In a robot's wrist, this part carries the last motor and reducer on the front of a tilting housing, and holds the reducer's grease. Its rear face is the datum: there the housing has eight M6 threads on a 145 mm circle, in four pairs 30° apart, and two 6 mm locating pins on the same circle, opposite each other and each midway between the threads of a pair, and a motor with a 95 mm spigot, four M8 screws on 115 mm and an oil seal on its shaft bolts on from behind. The reducer's 159 mm flange must rest 73 mm ahead, with its 132 mm body centred and its gears reaching back to 50 mm. Round the reducer turns the skirt of the tool flange, 164 mm inside and 178 mm outside, which begins 65 mm ahead. To set the joint's zero, a gauge with two 6 mm pins enters the drum's side 52 mm ahead and the tool flange's at 116 mm, a quarter turn from the locating pins. The tool bends the joint with about 600 N m and turns it with up to 1,000, at the far end of the arm; 300 a year.

Motor and reducer must share one axis, and turning gives both seats that with one care: they open at opposite ends, so the drum is turned over and trued to the first seat before the second is cut. Heavy tube in 6061-T6 keeps the end of the arm light.

The drum is 176 mm across and 73 long. The rear has the 95 mm seat for the motor. The front steps down to 160 mm, with a 132 mm bore for the reducer, and both seats have a recess for an O-ring.

A floor with a 50 mm hole for the motor's shaft separates the two. Its upper face lies 28 mm from the rear, so the motor's blind M8 holes, 21 mm deep, end 7 mm short of the grease. The gears clear it by 22 mm.

Eight long M6 screws pass through reducer and drum into the housing and clamp all three. Four short ones hold the reducer to the drum alone, so motor, drum and reducer can be built and tested on the bench. Two M10 grease ports enter from the side, between the long screws.

The part in build123d (millimetres):

```python
"""Wrist drum. Its axis is Z, toward the tool; its rear face, the datum, lies at z = 122."""

import math
from collections import namedtuple
from build123d import *

SIDE = Plane.XY  # square to the drum's axis
LEAD = 1  # lead-in chamfer of seats
CUTTER_R = 10  # corner that the end mill leaves
THREAD_PITCH = {3: 0.5, 4: 0.7, 5: 0.8, 6: 1, 8: 1.25, 10: 1.5, 12: 1.75, 16: 2, 24: 3}
TAP_DRILL = {3: 2.5, 4: 3.3, 5: 4.2, 6: 5, 8: 6.8, 10: 8.5, 12: 10.2, 16: 14, 24: 21}
CLEARANCE = {3: 3.4, 4: 4.5, 5: 5.5, 6: 6.6, 8: 9, 10: 11, 12: 13.5, 16: 17.5, 20: 22}
COUNTERBORE = {5: 10, 6: 11, 8: 14, 10: 17, 12: 20, 16: 26, 20: 40}
DOWEL = (6, 16)
GAUGE_HOLE = (6, 10)  # one on each side of every joint: with the axis at zero, the two pins of the zeroing gauge enter both
Holes = namedtuple("Holes", "on z way at d depth m thread sink_d sink reamed", defaults=(0, 0, 0, 0, False))
Seat = namedtuple("Seat", "on z way at d depth cored lead", defaults=(0, LEAD))  # cored: the hole that is there before
Flat = namedtuple("Flat", "on z way at size stock corner", defaults=(CUTTER_R,))  # z: the finished face


def polar(r, angle, centre=(0, 0)):
    return centre[0] + r * math.cos(math.radians(angle)), centre[1] + r * math.sin(math.radians(angle))


def ring_of(r, count, first=0, centre=(0, 0)):
    return [polar(r, first + 360 * k / count, centre) for k in range(count)]


def groups_of(rows, count, first=0, centre=(0, 0)):
    """Equal groups round a centre; each row of a group is (radius, holes, degrees between them)."""
    return [polar(r, first + 360 * g / count + step * (k - (n - 1) / 2), centre) for g in range(count) for r, n, step in rows for k in range(n)]


def tapped(on, z, way, at, m, thread, through=0):
    return Holes(on, z, way, at, TAP_DRILL[m], through or thread + math.ceil(3 * THREAD_PITCH[m]), m, thread)


def cleared(on, z, way, at, m, depth, sink=0):
    return Holes(on, z, way, at, CLEARANCE[m], depth, m, 0, COUNTERBORE[m] if sink else 0, sink)


def radial(on, angle, centre=(0, 0)):
    """A frame that faces away from the axis through that centre, at that angle; its X runs along the axis."""
    return Plane(on.from_local_coords((*centre, 0)), x_dir=on.z_dir, z_dir=on.from_local_coords((*polar(1, angle), 0)) - on.origin)


def gauge_hole(d, angle, z, on=SIDE, centre=(0, 0)):
    return Holes(radial(on, angle, centre), d / 2, 1, [(z, 0)], *GAUGE_HOLE, reamed=True)


def grease_port(d, angle, z, wall):
    """A radial M10 hole through a round wall."""
    return tapped(radial(SIDE, angle), d / 2, 1, [(z, 0)], 10, 13, through=wall + 3)


Motor = namedtuple("Motor", "name frame length flange spigot circle m shaft reach collar end_m cord kg")
WRIST_MOTOR = Motor("AC servo motor 2 kW 6.4 Nm 400 V 6 A, 100 frame, 24 V brake, two-channel 17-bit absolute encoder, PTC thermal protector, FKM oil seal", 100, 196, 10, 95, 115, 8, 19, 45, 25, 6, 1.5, 7)
Reducer = namedtuple("Reducer", "name out_d lip body flange front back end length bore pinion crank cord kg")
J6_REDUCER = Reducer("cycloidal reducer 412 Nm, ratio 81 (RV-42N class)", 120, 14, 132, 159, 15, 35, 43, 58, 22, 16, 46, 1.5, 6.3)
J6_LONG_AT = groups_of([(72.5, 2, 30)], 4)
J6_SHORT_AT = ring_of(72.5, 4, 45)
FAR_SIDE = 270  # angle of the gauge hole round the drum's axis
TILT_FRONT = 122
J6_FACE = 230  # output face of the J6 reducer
J6_LEDGE = J6_FACE - J6_REDUCER.back
WRIST_DRUM_D = 176
DRUM_END = 186
DOWEL_AT = ring_of(72.5, 2)  # a round dowel and a diamond pin locate the drum on the housing
J6_PORTS = [grease_port(WRIST_DRUM_D, a, TILT_FRONT + 38, 29) for a in (0, 225)]
DRUM_CUTS = dict(
    gauge=gauge_hole(WRIST_DRUM_D, FAR_SIDE, DRUM_END - 12),
    long=cleared(SIDE, J6_LEDGE, 1, J6_LONG_AT, 6, J6_LEDGE - TILT_FRONT + 3),
    short=tapped(SIDE, J6_LEDGE, 1, J6_SHORT_AT, 6, 15),
    dowels=Holes(SIDE, TILT_FRONT, -1, DOWEL_AT, DOWEL[0], 8, reamed=True),
    motor=tapped(SIDE, TILT_FRONT, -1, ring_of(WRIST_MOTOR.circle / 2, 4, 45), 8, 17),
)


def outline(corners):
    """A polygon from corners (x, y, radius)."""
    with BuildSketch() as sketch:
        points = [c[:2] for c in corners]
        anticlockwise = sum(a[0] * b[1] - a[1] * b[0] for a, b in zip(points, points[1:] + points[:1])) > 0
        Polygon(*(points if anticlockwise else points[::-1]), align=None)
        for x, y, r in corners:
            if r:
                fillet(sketch.vertices().sort_by_distance((x, y, 0))[0], r)
    return sketch.sketch


def panel(width, height, corner, at=(0, 0), angle=0):
    with BuildSketch() as sketch, Locations(at):
        RectangleRounded(width, height, corner, rotation=angle)
    return sketch.sketch


def slab(shape, z0, z1, on=SIDE, edge=0):
    """A sketch extruded from z0 to z1, with both rims rounded."""
    with BuildPart() as body:
        extrude(on.offset(z0).location * shape, z1 - z0, dir=on.z_dir)
        if edge:
            ends = body.faces().filter_by(on).sort_by(Axis(on.origin, on.z_dir))
            fillet(ends[0].edges() + ends[-1].edges(), edge)
    return body.part


def revolved(profile, on=SIDE, at=(0, 0)):
    """A profile of (diameter, z) or (diameter, z, radius), turned about the Z of that frame."""
    with BuildPart() as body:
        revolve(Plane.XZ.location * outline([(p[0] / 2, p[1], p[2] if len(p) > 2 else 0) for p in profile]), Axis.Z)
    return on.location * Pos(*at) * body.part


def broken(profile, edge=0.5):
    """The profile of a turned piece, from its bore's lower end outward and up, with every square outside edge chamfered."""
    out = []
    for a, b, c in zip(profile[-1:] + profile[:-1], profile, profile[1:] + profile[:1]):
        u, v = Vector((b[0] - a[0]) / 2, b[1] - a[1]), Vector((c[0] - b[0]) / 2, c[1] - b[1])
        size = min(edge, u.length / 3, v.length / 3)
        u, v = u.normalized(), v.normalized()
        square = b[0] > 0 and u.cross(v).Z > 0.999
        out += [(b[0] - 2 * size * u.X, b[1] - size * u.Y), (b[0] + 2 * size * v.X, b[1] + size * v.Y)] if square else [b]
    return out


def machine(*features):
    """Cuts faces, seats and holes out of the part in hand."""
    tools = []
    for f in features:
        if isinstance(f, Flat):
            tool = slab(panel(*f.size, f.corner), *sorted((f.z, f.z + f.way * (f.stock + 2))))
        else:
            if isinstance(f, Seat):
                steps = [(f.d + 2 * f.lead, -1), (f.d + 2 * f.lead, 0), (f.d, f.lead), (f.d, f.depth)] if f.lead else [(f.d, -1), (f.d, f.depth)]
            else:
                sizes = [(d, depth) for d, depth in ((f.sink_d, f.sink), (f.m, f.thread), (f.d, f.depth)) if depth]
                steps = [p for (d, end), start in zip(sizes, [-1] + [s[1] for s in sizes]) for p in ((d, start), (d, end))]
            tool = revolved([(d, f.z - f.way * depth) for d, depth in [(0, -1), *steps, (0, f.depth)]])
        tools += [f.on.location * Pos(*p) * tool for p in f.at]
    if tools:
        add(tools, mode=Mode.SUBTRACT)


def turned(profile, *holes):
    with BuildPart() as piece:
        add(revolved(profile))
        machine(*holes)
    return piece.part


DRUM_PROFILE = broken([(50, TILT_FRONT + 5), (WRIST_MOTOR.spigot, TILT_FRONT + 5), (WRIST_MOTOR.spigot, TILT_FRONT + 1.14), (WRIST_MOTOR.spigot + 4.2, TILT_FRONT + 1.14), (WRIST_MOTOR.spigot + 4.2, TILT_FRONT), (WRIST_DRUM_D, TILT_FRONT),
                       (WRIST_DRUM_D, DRUM_END), (J6_REDUCER.flange + 1, DRUM_END), (J6_REDUCER.flange + 1, J6_LEDGE), (J6_REDUCER.body + 4.2, J6_LEDGE), (J6_REDUCER.body + 4.2, J6_LEDGE - 1.14), (J6_REDUCER.body, J6_LEDGE - 1.14),
                       (J6_REDUCER.body, DRUM_END - 2), (118, DRUM_END - 2), (118, TILT_FRONT + 28), (50, TILT_FRONT + 28)], 1)

result = turned(DRUM_PROFILE, *DRUM_CUTS.values(), *J6_PORTS)
```
